This is the structural core of a clamped plunger gauge. It joins stem and upper bearing and carries the circuit board at a fixed distance from the spindle. Take the spindle's axis as y (up) and the front as z, with the origin at mid-face.

The stem has an M7 x 0.5 thread, an 8 mm shoulder at y = -18.5 and its inner end at y = -12.5. The upper sleeve is 6.47 mm across, 4 mm long, with its flange at y = 17.5. The board is 32.8 mm across and its rear face lies at z = 5.0; it has screw holes at (±11.8, ±8.8), for 1.7 mm screws that run from the rear through body and board into the front housing, and 1.6 mm locating holes at (6.4, 13.1) and (-6.4, -13.1). Keys press on it near y = -10. The front housing laps over from r = 17.45, down to z = 4.9.

A guide seats at z = -3.2 on M1.6 screws at (-13.8, ±3). A 2 mm spring pin stands at (-7, -10). The cover at z = -6 takes M2 screws at (±7, ±14.2). The moving carrier sweeps y = -12 to 13.

A 50 N side knock acts at y = 30. Make 20,000 a year.

The board's distance, two bearings in line and many small seats all have to come from one piece. Zinc die casting gives them at this volume, and only bores and threads are cut afterwards.

The body is an open ring, 36.4 mm across with a 1.2 mm wall at the back, and a 14 mm wide block at top and bottom. A single 6.5 mm bore through both blocks is the sleeve's seat and the core of the M7 thread, so the two line up. A flat at the top and a boss at the bottom give the shoulders square faces.

Four pads rise to z = 5.0 and carry the board; two 1.5 mm pegs locate it. A prop just below the keys stops at y = -13, 1 mm clear of the carrier. A thin spigot round the board fills the housing's overlap against dust.

The knock puts 50 x 48.5 = 2,425 N·mm on the stem's joint. The ring's own share, with the cover screwed on, is to be tested.

CAD program (CadQuery, mm):

```python
"""Body."""

from math import hypot, radians, tan
import cadquery as cq

DRAFT, CORE_DRAFT, ROOT_R = 1, 2, 0.4
DRILL_CONE = 0.3  # height of a 118 degree point, in diameters
STEM_THREAD = 7
STEM_PITCH = 0.5
SHOULDER_Y, STEM_BOSS_D = -18.5, 9  # the stem's shoulder bears on a boss of the body
SEAT_D = STEM_THREAD - STEM_PITCH
FLAT_Y = 17.5
CARRIER_Z = 3.8
SCALE_T = 0.8
SENSOR_GAP = 0.2
BOARD_T = 1.6
SCALE_BED = 0.2  # epoxy in which the scale is set to its gap
BOARD_BACK = CARRIER_Z + SCALE_BED + SCALE_T + SENSOR_GAP
BOARD_Z = BOARD_BACK + BOARD_T
BODY_R, BODY_WALL, BODY_BACK, BODY_FRONT = 18.2, 1.2, -6, 4.7
BLOCK_W, BLOCK_Y, STEM_BLOCK_Y, BLOCK_FILLET = 14, 13.9, -12.9, 0.7
SPIGOT_R = 17.35
SPIGOT_T = 0.8
SPIGOT_Z = BOARD_Z - 0.2
PROP_W, PROP_L, PROP_Y = 9, 2.6, -14.3  # carries the board behind the keys
PEG_D = 1.5
PEGS = [(6.4, 13.1), (-6.4, -13.1)]
BOSS_D = 4
LUG_T = 1.5
LUG_HOLE = 2.1
CASE_SCREWS = [(sx * 11.8, sy * 8.8) for sx in (1, -1) for sy in (1, -1)]
BACK_SCREWS = [(sx * 7, sy * 14.2) for sx in (1, -1) for sy in (1, -1)]
GUIDE_SCREWS = [(-13.8, sy * 3) for sy in (1, -1)]
BACK_TAP, GUIDE_TAP = (2, 0.4, 5, 6.5), (1.6, 0.35, 4.2, 5.5)  # thread, pitch, depth tapped and drilled
PIN_D = 2
SPRING_X = -7
EAR_Z = 0
ANCHOR_Y = -10
GUIDE_Z = -3.2
BODY_TAPS = ((BACK_SCREWS, BODY_BACK, BACK_TAP), (GUIDE_SCREWS, GUIDE_Z, GUIDE_TAP))


def drilled(d, depth):
    """A drill's hole from z = 0 downward, with its point."""
    return (
        cq.Workplane("XZ")
        .polyline([(0, 0), (0, -depth - DRILL_CONE * d), (d / 2, -depth), (d / 2, 0)])
        .close()
        .revolve(360, (0, 0, 0), (0, 1, 0))
    )


def tapped(d, pitch, thread, depth):
    return drilled(d - pitch, depth).union(cq.Workplane("XY").circle(d / 2).extrude(-thread))


def webs(places, d, wall_r, z=0):
    """Outlines of bosses that run out into a round wall."""
    outlines = []
    for x, y in places:
        length = wall_r - hypot(x, y)
        outline = (
            cq.Workplane(cq.Plane(origin=(x, y, z), xDir=(x, y, 0), normal=(0, 0, 1)))
            .moveTo(0, -d / 2)
            .lineTo(length, -d / 2)
            .lineTo(length, d / 2)
            .lineTo(0, d / 2)
            .threePointArc((-d / 2, 0), (0, -d / 2))
            .close()
        )
        outlines.append(outline.val())
    return outlines


def at_root(places):
    """Picks the edges along which the bosses meet the inside of the wall."""

    def on_wall(p):
        near = any(hypot(p.x - x, p.y - y) < BOSS_D for x, y in places)
        return near and BODY_R - 2 * BODY_WALL < hypot(p.x, p.y) < BODY_R - BODY_WALL

    return lambda e: e.Center().z < BODY_FRONT - 0.1 and on_wall(e.startPoint()) and on_wall(e.endPoint())


def body_casting():
    back = cq.Workplane("XY", origin=(0, 0, BODY_BACK))
    front = cq.Workplane("XY", origin=(0, 0, BODY_FRONT))
    casting = back.circle(BODY_R).extrude(BODY_FRONT - BODY_BACK, taper=DRAFT)

    room = (
        cq.Sketch()
        .circle(BODY_R - BODY_WALL)
        .push([(0, BLOCK_Y + BODY_R / 2), (0, STEM_BLOCK_Y - BODY_R / 2)])
        .rect(BLOCK_W, BODY_R, mode="s")
        .reset()
    )
    for web in webs(BACK_SCREWS, BOSS_D, BODY_R):
        room = room.face(web, mode="s")
    room = (
        room.vertices()
        .filter(lambda v: abs(v.Y) > BLOCK_Y - 0.01 or abs(v.Y - STEM_BLOCK_Y) < 0.01)
        .fillet(BLOCK_FILLET)
        .reset()
    )
    casting = casting.cut(back.placeSketch(room).extrude(BODY_FRONT - BODY_BACK, taper=CORE_DRAFT))

    for places, z in ((GUIDE_SCREWS, GUIDE_Z), (CASE_SCREWS, BOARD_BACK - LUG_T)):
        lugs = (
            cq.Workplane("XY")
            .newObject(webs(places, BOSS_D, BODY_R - BODY_WALL + 0.4, BODY_FRONT))
            .toPending()
            .extrude(z - BODY_FRONT, taper=CORE_DRAFT)
        )
        casting = casting.union(lugs)
        casting = casting.edges().filter(at_root(places)).fillet(ROOT_R)

    # seat of the spring's fixed pin
    casting = casting.union(
        front.moveTo(SPRING_X, ANCHOR_Y - BOSS_D / 2)
        .slot2D(2 * BOSS_D, BOSS_D, 90)
        .extrude(EAR_Z - BODY_FRONT, taper=CORE_DRAFT)
    )

    # pads that carry the board and set the sensor gap
    casting = casting.union(front.pushPoints(CASE_SCREWS).circle(BOSS_D / 2).extrude(BOARD_BACK - BODY_FRONT))
    casting = casting.cut(front.pushPoints(CASE_SCREWS).circle(LUG_HOLE / 2).extrude(LUG_T, both=True))

    casting = casting.union(
        front.moveTo(0, PROP_Y)
        .rect(PROP_W, PROP_L)
        .extrude(BOARD_BACK - BODY_FRONT)
        .edges("|Z")
        .fillet(ROOT_R)
    )

    draw = (SPIGOT_Z - BODY_FRONT) * tan(radians(DRAFT))
    spigot = (
        cq.Workplane("XZ")
        .polyline(
            [
                (SPIGOT_R - SPIGOT_T, BODY_FRONT),
                (SPIGOT_R, BODY_FRONT),
                (SPIGOT_R - draw, SPIGOT_Z),
                (SPIGOT_R - SPIGOT_T + draw, SPIGOT_Z),
            ]
        )
        .close()
        .revolve(360, (0, 0, 0), (0, 1, 0))
    )
    pegs = front.pushPoints(PEGS).circle(PEG_D / 2).extrude(SPIGOT_Z - BODY_FRONT, taper=DRAFT)
    casting = casting.union(spigot).union(pegs)

    casting = casting.intersect(cq.Workplane("XY").box(2 * BODY_R + 1, 2 * FLAT_Y, 2 * BODY_R))
    stem_boss = (
        cq.Workplane("XZ", origin=(0, 1 - FLAT_Y, 0))
        .circle(STEM_BOSS_D / 2)
        .extrude(1 - FLAT_Y - SHOULDER_Y, taper=CORE_DRAFT)
    )
    return casting.union(stem_boss)


body = body_casting()
body = body.cut(cq.Workplane("XZ").circle(SEAT_D / 2).extrude(-BODY_R))
body = body.cut(cq.Workplane("XZ").circle(STEM_THREAD / 2).extrude(-SHOULDER_Y))
for places, z, tap in BODY_TAPS:
    hole = tapped(*tap).rotate((0, 0, 0), (1, 0, 0), 180)
    for x, y in places:
        body = body.cut(hole.translate((x, y, z)))
body = body.cut(
    cq.Workplane("XY", origin=(SPRING_X, ANCHOR_Y, EAR_Z)).circle(PIN_D / 2).extrude(BOARD_BACK, both=True)
)

result = body
```
